Behind a chromatograph's deck, the roof has an open well. Please close its bottom, so that no hand or dropped screw reaches the mains leads and the oven below.

Measure x from the cabinet's centre, y from its front face, and depth down from the underside of the 2 mm roof sheet. The well spans x -160 to 150 and ends at y 350. The deck covers it up to y 205. Four M4 screws come down through the roof at x -167 and 157, y 225 and 315; nobody can reach their far side.

Six gas tubes of 1.6 mm come down through the well at y 335, then run forward at depth 7, at x -110, -80, 49, 75, 105 and 135, and must leave toward the front. Wires cross below, from depth 29.

It carries only what falls in. 1,000 a year.

This is a guard with almost no load, so 1 mm DC01 sheet is enough, laser-cut, folded and powder coated.

It is a shallow pan hung under the roof. The floor's underside lies at depth 16, which leaves about 7 mm under the tubes and 13 mm above the wires. The front wall stands at y 196, 9 mm under the deck's edge, and the rear wall at y 352, 2 mm past the well, so neither end leaves a gap to look down.

The side walls fold out into 20 mm lips that lie flat against the roof. Clinch nuts in the lips take the four screws from above. The end walls stop 0.5 mm below the lips' top faces, so that only the lips seat.

Six 4 mm holes in the front wall pass the tubes with room for their scatter, and no finger.

A hand can touch the tray, mains leads run below it, and the powder coat insulates it from the roof, so a loose lead could make it live. A 6.3 mm earth tab is therefore welded under the lip at x -167, midway between the nuts, and masked from the powder. Its blade ends at depth 9, 20 mm above the wires. The wiring's designer is asked for a lead from this tab to the protective earth, no thinner than the mains cores.

CAD program (CadQuery, mm):

```python
"""Well tray. Floors the well behind the deck, so that no hand or dropped thing gets to the mains leads and the oven

x and y are the brief's. z runs up from the bench, and the roof's underside lies at z = 530.
"""

import cadquery as cq

PRESS_HOLE = {3: 4.2, 4: 5.4}  # for self-clinching nuts and standoffs
TOP = 533
SKIN, CHASSIS = 1.0, 2.0  # sheet of the panels and of the frame
COVER_TOP = TOP - SKIN
WELL = (-160, 150, 18, 350)
WELL_TRAY = dict(y0=196, y1=352, floor=514, lip=20)
TUBE_Z = 523  # the gas tubes cross the well at this height
MANIFOLDS = [(-80, 382), (105, 382)]
VALVE_XS = (-30, 0, 30)
VALVES = [(x + dx, y) for x, y in MANIFOLDS for dx in VALVE_XS]  # carrier, septum purge, split, hydrogen, air, make-up
TRAP_AT = (49, 359)
well_screws = [(x, y) for x in (WELL[0] - 7, WELL[1] + 7) for y in (225, 315)]


def slab(x0, x1, y0, y1, z0, z1):
    return cq.Workplane(origin=(x0, y0, z0)).box(x1 - x0, y1 - y0, z1 - z0, centered=False)


t, (y0, y1, z, lip) = SKIN, WELL_TRAY.values()
x0, x1, top = WELL[0] + 3, WELL[1] - 3, COVER_TOP - CHASSIS
mid_x, mid_y = (x0 + x1) / 2, (y0 + y1) / 2
half_x, half_y = (x1 - x0) / 2, (y1 - y0) / 2

floor = slab(x0 + 2 * t, x1 - 2 * t, y0 + 2 * t, y1 - 2 * t, z, z + t)

# Side walls with their lips, bent to an inner radius of t
sides = (
    cq.Workplane("XZ", origin=(mid_x, y1 - 3 * t, 0))
    .moveTo(0, z)
    .lineTo(-half_x + 2 * t, z)
    .tangentArcPoint((-2 * t, 2 * t))
    .lineTo(-half_x, top - 2 * t)
    .tangentArcPoint((-t, t))
    .lineTo(-half_x + t - lip, top - t)
    .lineTo(-half_x + t - lip, top)
    .lineTo(-half_x - t, top)
    .tangentArcPoint((2 * t, -2 * t))
    .lineTo(-half_x + t, z + 2 * t)
    .tangentArcPoint((t, -t))
    .lineTo(0, z + t)
    .close()
    .extrude(y1 - y0 - 6 * t)
    .mirror("YZ", (mid_x, 0, 0), union=True)
)

# Front and rear walls
ends = (
    cq.Workplane("YZ", origin=(x0 + 3 * t, mid_y, 0))
    .moveTo(0, z)
    .lineTo(-half_y + 2 * t, z)
    .tangentArcPoint((-2 * t, 2 * t))
    .lineTo(-half_y, top - 0.5)
    .lineTo(-half_y + t, top - 0.5)
    .lineTo(-half_y + t, z + 2 * t)
    .tangentArcPoint((t, -t))
    .lineTo(0, z + t)
    .close()
    .extrude(x1 - x0 - 6 * t)
    .mirror("XZ", (0, mid_y, 0), union=True)
)

tube_holes = (
    cq.Workplane("XZ", origin=(0, y0, 0))
    .pushPoints([(x, TUBE_Z) for x, _ in (*VALVES[:2], TRAP_AT, *VALVES[3:])])
    .circle(4 / 2)
    .extrude(2 * t, both=True)
)
press_holes = (
    cq.Workplane(origin=(0, 0, top))
    .pushPoints(well_screws)
    .circle(PRESS_HOLE[4] / 2)
    .extrude(2 * t, both=True)
)
tray = floor.union(sides).union(ends).cut(tube_holes).cut(press_holes)

# The earth tab, 6.3 x 0.8, is welded under the left lip midway between its nuts, and masked from the powder.
tab_x, tab_y, under = well_screws[0][0], (well_screws[0][1] + well_screws[1][1]) / 2, top - t
tab = slab(tab_x - 4, tab_x + 4, tab_y - 8, tab_y + 0.4, under - 0.8, under).union(
    slab(tab_x - 3.15, tab_x + 3.15, tab_y - 0.4, tab_y + 0.4, under - 8, under)
)

result = tray.union(tab)
```
